- Catches the edges of 50 wafers when their rotor turns slowly. It is the only rotor part that touches them, and it is replaced when worn.
- Datum: the rotor's axis and the front ring's outer face.
- Wafers are 200 mm across, centred 2 mm below the axis, between 53 and 460 mm from the datum. Leave 0.6 to 1.9 mm at their edge. They arrive from the front.
- It sits 30° from the top on a steel bar whose inner edge is at radius 119. That edge has eight dovetails, 12 long, 3.5 high and 7.7 wide at the top, with 60° flanks, at a pitch of 56 from 50 mm.
- A screw head, 7 mm across and 4 high, stands on the bar at 30 mm.
- Front ring has a bore of 256 mm and ends at 10 mm; back plate begins at 474.
- 20 to 80 °C, deionised water, acid traces, 2,500 rpm.
- 200 a year.

Virgin PTFE is clean and soft enough for wafer edges and stands the acid, but it grows about 3.5 mm over this length. So it is held at one end only. A 7.5 mm through hole near the front takes the head of the screw, which is fitted last, and the strip's 448 mm length leaves 14 mm free at the back.

The groove is 2 mm deep and 8 mm wide at its floor, undercut to match the dovetails and open at the rear, so the strip slides on from the front. As the dovetails are higher than the groove is deep, the back stays 1.5 mm off the bar and drains.

The nose lies at radius 99.5, which is 1.2 mm from the wafers. It narrows from 15 mm to a 5 mm land, to hold little water against them. A ramp 36 mm long and 10 mm high leads arriving wafers under it and ends before the first one's place. I mill the strip from plate; 200 a year don't pay for a mould.

The part in CadQuery (millimetres):

```python
"""Retainer. Its back lies on x = 0 and its nose points to -X.

In the rotor, x = 0 is at radius 117.5, and z = 0, the strip's front end, is 12 from the front ring's outer face.
"""

from math import radians, tan
import cadquery as cq

BAR_W = 27
BAR_R = 132.5
NOSE_R, RETAINER_T = 99.5, 15
NOSE_W, NOSE_ANGLE = 5, 60  # a narrow land holds little water against the wafers
RETAINER_Z, RETAINER_L = 12, 448
RAMP_L, RAMP_H = 36, 10  # leads the wafers under the nose
TAIL_H = 3.5
TAIL_ANGLE = 60
GROOVE_W, GROOVE_DEPTH, GROOVE_Z = 8, 2, 42
RETAINER_X = GROOVE_DEPTH - TAIL_H - BAR_W / 2
RETAINER_W = BAR_R + RETAINER_X - NOSE_R
SCREW_Z = 30
HEAD_CLEAR = 7.5

flank = (RETAINER_T - NOSE_W) / 2 / tan(radians(NOSE_ANGLE / 2))
side = [(0, RETAINER_T / 2), (flank - RETAINER_W, RETAINER_T / 2), (-RETAINER_W, NOSE_W / 2)]

ramp = (
    cq.Workplane("XZ", origin=(-RETAINER_W, 0, 0))
    .polyline([(0, 0), (RAMP_H, 0), (0, RAMP_L)])
    .close()
    .extrude(RETAINER_T, both=True)
)
groove_l = RETAINER_L - (GROOVE_Z - RETAINER_Z)
groove = (
    cq.Workplane("YZ", origin=(-GROOVE_DEPTH, 0, RETAINER_L))
    .slot2D(2 * groove_l + GROOVE_W, GROOVE_W, 90)
    .extrude(GROOVE_DEPTH, taper=90 - TAIL_ANGLE)
)
retainer = (
    cq.Workplane("XY")
    .polyline(side + [(x, -y) for x, y in reversed(side)])
    .close()
    .extrude(RETAINER_L)
    .cut(ramp)
    .cut(groove)
    .copyWorkplane(cq.Workplane("YZ"))
    .pushPoints([(0, SCREW_Z - RETAINER_Z)])
    .hole(HEAD_CLEAR)
)

result = retainer
```
